Each phase of a servo motor enters through one contact in a socket on the motor's side and must reach a circuit board inside. Heights are from the motor axis; lengths run rearward from the contact's centre line.

- The cable plug takes a round 1 mm pin, its tip at height 47.
- The socket is moulded round the pin, with its underside at 40 and its floor at 42.6.
- The board stands upright from 5.7 to 7.3 mm behind the contact, with a 1.2 mm plated hole at height 37.7.
- Current: 4.8 A continuous, 17 A in short peaks.
- Resin later fills the space below the socket.
- The plug is pulled and refitted in service, so contact must stay good.
- 90,000 a year.

Contact and lead are one bent wire, which saves a joint that would otherwise be buried in resin. Brass C260 is stiff enough to plug and still bends and solders; gold plating keeps the contact clean. At 1 mm across it carries 4.8 / 0.785 = 6.1 A/mm².

The upright leg rises 9.3 mm from the lead's centre line, and the other runs 7.9 mm rearward, 0.6 mm past the board for the solder.

The bend's centre-line radius is 1.8 mm. It ends at height 39.5, half a millimetre below the socket, so only straight wire passes through the moulding and the tool can close round it. Both ends are chamfered 0.2 mm, to enter plug and board.

The model, in build123d:

```python
"""Power pin. Y is up and Z runs rearward; the origin is where the two legs' centre lines meet, 37.7 above the motor axis."""

from build123d import *

STACK_END = 75.1
PIN_L = 7.6
PIN_FOOT = 3.4
LEADS_END = STACK_END + PIN_FOOT + PIN_L
PAD_Z = (69.1, 87.3)
POWER_Z = sum(PAD_Z) / 2
POWER_PIN_D = 1
POWER_PIN_LEVEL = 37.7
POWER_PIN_BEND = 1.8
POWER_PIN_TOP = 47


def deck(y):
    """A plane across Y, seen from above: its x is X, its y is -Z."""
    return Plane(origin=(0, y, 0), x_dir=(1, 0, 0), z_dir=(0, 1, 0))


top = POWER_PIN_TOP

with BuildPart() as p:
    with BuildLine(Plane.YZ):
        FilletPolyline((top - POWER_PIN_LEVEL, 0), (0, 0), (0, LEADS_END - POWER_Z), radius=POWER_PIN_BEND)
    with BuildSketch(deck(top - POWER_PIN_LEVEL)):
        Circle(POWER_PIN_D / 2)
    sweep()
    chamfer([e for f in p.faces().filter_by(GeomType.PLANE) for e in f.edges()], 0.2)

result = p.part
```
